One side wall of a finger's middle link. From the inner bend axis, x runs along the link and y to the gripping side; z = 0 is the servo's mid-plane, and the plate lies on −z.

- Inner servo: face at z −9.2. M2 threads at x 18, y ±6.8, under 2.7 mm of cover. Its plug's wires leave at x 13.1, y 1.9.
- Inner bend axis: the previous link's ear, 8 mm in radius, and a 15.6 mm cap lie on it, from z −9.5 outward. This link folds 99° to −y and 55° to +y round them.
- Outer bend axis: x 43.4. The plate holds a flanged bush there, 9.04 mm outside; the flange needs the wall to start at z −9.5. Load 60 N along x.
- The outer link folds 116° to +y. Its side wall's leading corner lies 14.8 mm along and 10.2 mm across from that axis, and is rounded to a 3 mm radius.
- A ribbon 0.7 mm thick, with a 4.2 × 1.2 mm plug, comes from outside the bush to the inner servo.
- A 15.6 mm cap covers the bush, on two 1.66 mm pegs at y ±6.5.
- 150 a year.

No drive torque passes through this wall, so 6061 is enough; it is milled from plate.

Over the servo it is 2.6 mm thick, for countersunk M2 screws. Toward the outer axis it thins to an ear of 1.8 mm, with a round end of 8 mm radius and a 9.00 mm hole that grips the bush. When the bush is pulled outward, the weakest section, through the hole and both peg holes, is 3.8 × 1.8 mm: 60 N gives 9 MPa. Pushed toward the servo, the bush bears on the web between its hole and the ribbon's slot, which is only 0.75 mm wide. Taken as a beam 5.1 mm long, held at both ends and bearing all 60 N, it sees 60 × 5.1 / 12 = 25.5 N mm on 0.169 mm³, or 150 MPa at most; 6061-T6 yields at about 275 MPa.

The front corner on the gripping side is cut off, from x 30.8, y 1 to x 26.4, y 10.2. At 116° the outer link then passes about 0.8 mm away; a square corner would be struck.

The ribbon comes in through a slot of 2.1 × 5.1 mm beside the bush, which lets the plug through. A 2.8 mm groove in the inner face leads it to the plug. The groove deepens over the servo, where the wall is thicker. The peg holes are 1.6 mm, for a tight fit.

The part in CadQuery (millimetres):

```python
"""Middle plate."""

import math
import cadquery as cq

MIDDLE_LENGTH = 43.4
TAIL = 25
CASE = 9.2
MOUNTS = ((18, 6.8), (18, -6.8))
SOCKET_AT = (13.1, 6.2)
WIRE_EXIT = (SOCKET_AT[0], 1.9)


def bearing_to(a, b):
    return math.degrees(math.atan2(b[1] - a[1], b[0] - a[0]))


EAR_IN, EAR_OUT, EAR_RADIUS = 9.5, 11.3, 8
CHEEK = 11.8
HALF_THICK = 10.2
EDGE_BREAK = 0.9
BLOCK_START, BLOCK_CORNER = 10.6, 3
MIDDLE_END = 30.8
MIDDLE_PAD_END = 26.4
BUSH_D = 9
PEG_D = 1.6
PEG_RADIUS = 6.5
GROOVE_WIDTH = 2.8
GROOVE_DEPTH = 1
WINDOW_RADIUS, WINDOW_SIZE = 6.3, (2.1, 5.1)  # passes a bus plug
PLUG_WAY, PLUG_FLOOR = ((19.5, 0), (16, -1), (WIRE_EXIT[0], -0.5), WIRE_EXIT), -10.9
CLEARANCE = {2: 2.2, 3: 3.4, 6: 6.6}
HEAD_SINK = {2: 4.5, 3: 6.72}


def channel(width, floor, *points):
    """A groove with round ends along these points."""
    groove = cq.Workplane("XY")
    for a, b in zip(points, points[1:]):
        groove = groove.union(
            cq.Workplane("XY", origin=((a[0] + b[0]) / 2, (a[1] + b[1]) / 2, floor))
            .slot2D(math.dist(a, b) + width, width, bearing_to(a, b))
            .extrude(-CASE - floor)
        )
    return groove


def middle_block():
    """A link's side wall, with its outer edge broken."""
    return (
        cq.Workplane("XY", origin=(0, 0, -CHEEK))
        .polyline([
            (BLOCK_START, -HALF_THICK),
            (MIDDLE_END, -HALF_THICK),
            (MIDDLE_END, 1),
            (MIDDLE_PAD_END, HALF_THICK),
            (BLOCK_START, HALF_THICK),
        ])
        .close()
        .extrude(CHEEK - CASE)
        .edges("|Z and (not (>X and <Y))").fillet(BLOCK_CORNER)
        .edges("|Z and >X and <Y").fillet(2)
        .faces("<Z").edges().chamfer(EDGE_BREAK)
    )


def ear(root, at, radius=EAR_RADIUS):
    """An arm along x from root, with a round end about at."""
    return (
        cq.Workplane("XY", origin=(0, 0, -EAR_OUT))
        .moveTo(root, -radius)
        .lineTo(at, -radius)
        .threePointArc((at + radius, 0), (at, radius))
        .lineTo(root, radius)
        .close()
        .extrude(EAR_OUT - EAR_IN)
    )


GROOVE_START = WINDOW_RADIUS + 0.5


def make_middle_plate():
    plate = middle_block().union(ear(TAIL - 2, MIDDLE_LENGTH))

    # Seat of the idler bush, peg holes, and the window through which the lead and its plug come back in.
    plate = (
        plate.faces("<Z").workplane(origin=(MIDDLE_LENGTH, 0, -CHEEK))
        .hole(BUSH_D)
        .pushPoints([(0, PEG_RADIUS), (0, -PEG_RADIUS)])
        .hole(PEG_D)
        .center(-WINDOW_RADIUS, 0)
        .slot2D(WINDOW_SIZE[1], WINDOW_SIZE[0], 90)
        .cutBlind(-(CHEEK - CASE))
    )

    plate = plate.cut(
        channel(GROOVE_WIDTH, -EAR_IN - GROOVE_DEPTH, PLUG_WAY[0], (MIDDLE_LENGTH - GROOVE_START, 0))
    )
    plate = plate.cut(channel(GROOVE_WIDTH, PLUG_FLOOR, (TAIL, 0), *PLUG_WAY))

    # Clearance holes for ISO 10642 screws.
    return (
        plate.faces("<Z").workplane(origin=(0, 0, -CHEEK))
        .pushPoints(MOUNTS)
        .cskHole(CLEARANCE[2], HEAD_SINK[2], 90)
    )


result = make_middle_plate()
```
